A toy car's gear train needs its left-hand cover. Places are from the rear axle (u rearward, v up) and the car's mid-plane (w left).

- The case meets it at w 0, with an outline from u −56.5 to 17 and v −13.5 to 13.5, corners of 3.6 mm radius and a bulge of 14.7 mm radius about the axle. It has 2.4 mm dowels, 2.5 mm long, at (−52.9, −9.9) and (13.4, 9.9), and pilots for 2 × 13 tapping screws at (−52.9, 9.9) and (13.4, −9.9). The heads must seat at w 8.
- A 6 mm axle turns at u 0. Its gear ends at w 6.
- Pins of 2 mm: at u −27.5 ending at w 7, at u −15 ending at w 8.5. Their gears end at w 1.2 and 6.
- These three gear faces carry gate marks inside circles of 7.3 mm (axle) and 3.2 mm (pins), which must not rub.
- Pin at u −15: its end in the lid bears up to 49 N in a shove, at 27 N on the tyres.
- Body guides at w 8.1 hold the ends. Catch windows 5.6 mm wide have sills at v 2.2 (front) and −4 (rear).
- Quantity: 50,000 a year.

Gate marks and end float compete for the same faces here. The lid's bosses stop 0.2 mm from each gear, and a mark could use that up. So each thrust face is recessed 0.5 mm over a circle 0.4 mm wider than the mark, and the gear bears only outside it.

The pin at u −15 carries the most load and reaches past the lid's flat wall, so a boss stands out to w 9.8 round its seat. A shove of 27 N at the tyres, 27.5 mm in radius, puts 27 × 27.5 / 12 = 62 N on the last mesh and 62 × 3 / 10 = 19 N on the one before, both the same way. By their places along the pin, and with the teeth's sideways thrust, the lid's end takes about 49 N. Between the seat's lead-in and the pin's chamfer, about 1.4 mm of pin is held: 49 / (2 × 1.4) = 18 MPa, which ABS takes, since it yields at about 40. The axle's 6.2 mm bore runs out to w 9.8 as well.

The lid is an injection-moulded ABS shell with a 1.3 mm wall. One core forms the inside and carries the steel pins for the seats, so their spacing is fixed by one piece of the tool. Two corners have dowel holes of 2.5 mm and two have clearance holes for the screws. Half a ramped catch lug stands at each end.

CAD program (OpenSCAD, mm):

```openscad
// Gear lid.

$fn = 96;

UNIT_WALL = 1.3;  // the lid's wall
DRAFT = 1;
RIB_DRAFT = 0.6;
LAND = 2.7;  // a plug's length without draft
PLAY = 0.2;  // running clearance of moulded bores
SHAFT_D = 6;
CATCH_HALF = 2.5;
CATCH_REACH = 1.1;
CATCH_PLAY = 0.15;
FRONT_SILL = 2.2;  // measured up from the axle
REAR_SILL = -4;
MODULE = 0.5;
LAST_MODULE = 0.6;  // the last stage is coarser and wider, since it takes the shock when the car is pushed: it bears 27 N at the tyres
PINION_TEETH = 10;
WHEEL_TEETH = 40;
FIRST_CENTRES = MODULE * (PINION_TEETH + WHEEL_TEETH) / 2;
LAST_CENTRES = LAST_MODULE * (PINION_TEETH + WHEEL_TEETH) / 2;
SECOND_AT = -LAST_CENTRES;
FIRST_AT = SECOND_AT - FIRST_CENTRES;
FACE_WIDTH = 3;
WHEEL_GAP = 0.8;
GEAR_END = 6;
END_FLOAT = 0.2;
FIRST_WHEEL = [-GEAR_END, FACE_WIDTH - GEAR_END];
SECOND_WHEEL = [FIRST_WHEEL[1] + WHEEL_GAP, FIRST_WHEEL[1] + WHEEL_GAP + FACE_WIDTH];
PIN_D = 2;
PIN_LENGTH = 14;
PINS = [[FIRST_AT, 0], [SECOND_AT, 1.5]];  // place and middle: the second reaches further into the lid, which takes the last stage's load
PIN_SEAT_D = PIN_D + 0.03;
CASE_HALF = 8;
CASE_FRONT = -56.5;
CASE_REAR = 17;
CASE_HEIGHT = 13.5;
CASE_CORNER = 3.6;
CASE_BULGE = 14.7;
CASE_BOSS_D = 5.2;
CASE_BEARING_D = 9.2;
CASE_BEARING_END = 9.8;
CASE_SHOULDER = GEAR_END + END_FLOAT;
CASE_SCREWS = [[CASE_FRONT + CASE_CORNER, CASE_HEIGHT - CASE_CORNER], [CASE_REAR - CASE_CORNER, CASE_CORNER - CASE_HEIGHT]];
CASE_DOWELS = [for (p = CASE_SCREWS) [p[0], -p[1]]];
GEAR_GATE_D = 3.2;  // ring gates, on the gears' faces toward the lid
OUTPUT_GATE_D = 7.3;
GATE_RELIEF = 0.5;  // the lid's thrust faces are recessed over the gates' vestiges: depth, and room all round
GATE_ROOM = 0.2;
UNIT_SCREW_HOLE = 2.3;

FIRST_GEAR_TOP = SECOND_WHEEL[1] + 0.4;
FIRST_BOSS_D = 4.6;

first_end = FIRST_GEAR_TOP + END_FLOAT;
second_end = GEAR_END + END_FLOAT;
floor_z = CASE_HALF - UNIT_WALL;
inner = floor_z + 0.5;
eps = 0.1;

// A round boss or hole, d across at z0 and narrowing toward z1.
module boss(x, y, d, z0, z1, draft = DRAFT) {
    height = abs(z1 - z0);
    end_r = d / 2 - height * tan(draft);
    translate([x, y, min(z0, z1)])
        cylinder(h = height, r1 = z1 > z0 ? d / 2 : end_r, r2 = z1 > z0 ? end_r : d / 2);
}

// The lead-in of a socket that opens down at height z.
module mouth(x, y, d, z, lead) {
    boss(x, y, d + 2 * lead + 2 * eps, z - eps, z + lead + eps, 45);
}

// A round plug from its root at z0: a straight land, then draft.
module plug(x, y, d, z0, z1, land = LAND) {
    length = z1 - z0;
    translate([x, y, z0])
        rotate_extrude()
            polygon([
                [0, 0], [d / 2, 0], [d / 2, land],
                [d / 2 - (length - land) * tan(RIB_DRAFT), length], [0, length]
            ]);
}

// The case's drafted outline: a rounded rectangle with a round bulge about the axle.
module case_body(inset, z0, z1) {
    hull()
        for (p = concat(CASE_SCREWS, CASE_DOWELS))
            boss(p[0], p[1], 2 * (CASE_CORNER - inset), z0, z1);
    boss(0, 0, 2 * (CASE_BULGE - inset), z0, z1, $fn = 192);
}

// A ledge on an end of the case, with its ramp above.
module catch_outline(end, sill) {
    out = end > 0 ? 1 : -1;
    under = sill + CATCH_PLAY;
    tip = end + out * CATCH_REACH;
    root = end - out * 0.4;
    polygon([[tip, under], [root, under], [root, under + 3.4], [tip, under + 0.4]]);
}

module catch_lug(end, sill) {
    slice = 0.001;
    hull() {
        linear_extrude(slice)
            catch_outline(end, sill);
        translate([0, 0, CATCH_HALF - slice])
            linear_extrude(slice)
                offset(delta = -CATCH_HALF * tan(DRAFT))
                    catch_outline(end, sill);
    }
}

// The half shell from the seam at z = 0, with its two catch lugs, corner bosses, bearing and the bosses that end at the two gears.
module case_half() {
    difference() {
        union() {
            difference() {
                union() {
                    case_body(0, 0, CASE_HALF);
                    catch_lug(CASE_FRONT, FRONT_SILL);
                    catch_lug(CASE_REAR, REAR_SILL);
                }
                case_body(UNIT_WALL, -eps, floor_z);
            }
            for (p = concat(CASE_SCREWS, CASE_DOWELS))
                boss(p[0], p[1], CASE_BOSS_D + 0.3, inner, 0);
            boss(0, 0, CASE_BEARING_D, inner, CASE_SHOULDER, 0);
            boss(0, 0, CASE_BEARING_D, inner, CASE_BEARING_END);
            boss(FIRST_AT, 0, FIRST_BOSS_D, inner, first_end);
            boss(SECOND_AT, 0, FIRST_BOSS_D, inner, second_end);
            boss(SECOND_AT, 0, FIRST_BOSS_D, inner, CASE_BEARING_END);
        }

        boss(0, 0, SHAFT_D + PLAY, -12, 12, 0);
        mouth(0, 0, SHAFT_D + PLAY, CASE_SHOULDER + GATE_RELIEF, 0.25);

        for (gate = [[FIRST_AT, GEAR_GATE_D, first_end], [SECOND_AT, GEAR_GATE_D, second_end], [0, OUTPUT_GATE_D, CASE_SHOULDER]])
            boss(gate[0], 0, gate[1] + 2 * GATE_ROOM, gate[2] + GATE_RELIEF, gate[2] - eps, -DRAFT);

        for (i = [0, 1]) {
            u = PINS[i][0];
            middle = PINS[i][1];
            end = [first_end, second_end][i];
            boss(u, 0, PIN_SEAT_D, 0, middle + PIN_LENGTH / 2 + END_FLOAT, 0);
            mouth(u, 0, PIN_SEAT_D, end + GATE_RELIEF, 0.2);
        }
    }
}

difference() {
    case_half();
    for (p = CASE_SCREWS)
        boss(p[0], p[1], UNIT_SCREW_HOLE + 0.1, -eps, CASE_HALF + eps, RIB_DRAFT);
    for (p = CASE_DOWELS)
        plug(p[0], p[1], 2.5, -eps, CASE_HALF - UNIT_WALL);
}
```
